- This post guides the free end of a 9 to 13 mm rope toward the user's braking hand. It also keeps a swinging cover plate from being pushed off by the rope.
- Datum: front face of the frame plate. The plate is 3 mm thick and has a 6.0 mm hole for the post.
- The cover plate swings in sideways and passes round the post with an open notch 8.2 mm wide. It lies from 16.9 to 20.4 mm above the datum, and its front can rock up to 21.7 mm.
- Side load is the hand's pull on the free rope. The rope also pushes the cover plate outward.
- Wet, gritty rope runs along it.
- Behind the frame plate, up to 5 mm is free.
- 20,000 a year.

Gritty rope wears the post, and the post must be fixed for good to a thin plate. 304 stainless steel resists the rope and the wet, and is ductile enough to rivet. It is turned from 12 mm bar, so head and foot keep the bar's diameter.

Between them the waist is 7.4 mm across, which leaves 0.4 mm on each side in the cover plate's notch. The 12 mm head overlaps that notch by 1.9 mm on each side. Its underside is at 21.9 mm, 0.2 mm above the highest point that the plate rocks to. A cone leads from the foot to the waist, and small fillets ease the corners.

The 6.03 mm spigot is a press fit in the 6.0 mm hole. Its tail is spread behind the plate to 8.5 mm across and 1.5 mm thick, so the post can't pull out forward.

The part in FreeCAD (millimetres):

```python
"""Rod. Auxiliary rod, as riveted or as turned."""

import FreeCAD as App
import Part
from FreeCAD import Vector

T = 3  # thickness of the frame plate, which the spigot passes through
ROD_D, WAIST_D, ROD_H, ROD_HEAD, ROD_FOOT, ROD_CONE = 12, 7.4, 23.4, 1.5, 0.8, 2.3
ROD_EDGE, ROD_FILLET = 0.4, 0.5
SPIGOT_D, SPIGOT_TIGHT, ROD_TAIL_D, ROD_TAIL_H, SPIGOT_EDGE = 6, 0.03, 8.5, 1.5, 0.4  # riveted behind the plate
riveted = True

r, waist, spigot = ROD_D / 2, WAIST_D / 2, (SPIGOT_D + SPIGOT_TIGHT) / 2
profile = [
    (0, -T), (spigot, -T), (spigot, 0), (r, 0), (r, ROD_FOOT), (waist, ROD_FOOT + ROD_CONE),
    (waist, ROD_H - ROD_HEAD), (r - ROD_EDGE, ROD_H - ROD_HEAD), (r, ROD_H - ROD_HEAD + ROD_EDGE),
    (r, ROD_H - ROD_EDGE), (r - ROD_EDGE, ROD_H), (0, ROD_H), (0, -T),
]
face = Part.Face(Part.makePolygon([Vector(x, 0, z) for x, z in profile]))
rod = face.revolve(Vector(0, 0, 0), Vector(0, 0, 1), 360)
waist_ends = [
    e for e in rod.Edges
    if isinstance(e.Curve, Part.Circle) and abs(e.Curve.Radius - waist) < 1e-6
]  # both ends of the waist
rod = rod.makeFillet(ROD_FILLET, waist_ends)

down = Vector(0, 0, -1)
if riveted:
    tail = Part.makeCylinder(ROD_TAIL_D / 2, ROD_TAIL_H, Vector(0, 0, -T), down)
else:
    tail = Part.makeCylinder(
        spigot, round(ROD_TAIL_H * (ROD_TAIL_D / SPIGOT_D) ** 2, 1), Vector(0, 0, -T), down
    )
    end = min(tail.Faces, key=lambda f: f.CenterOfMass.z)
    tail = tail.makeChamfer(SPIGOT_EDGE, end.Edges)

result = rod.fuse(tail).removeSplitter()
Part.show(result)
```
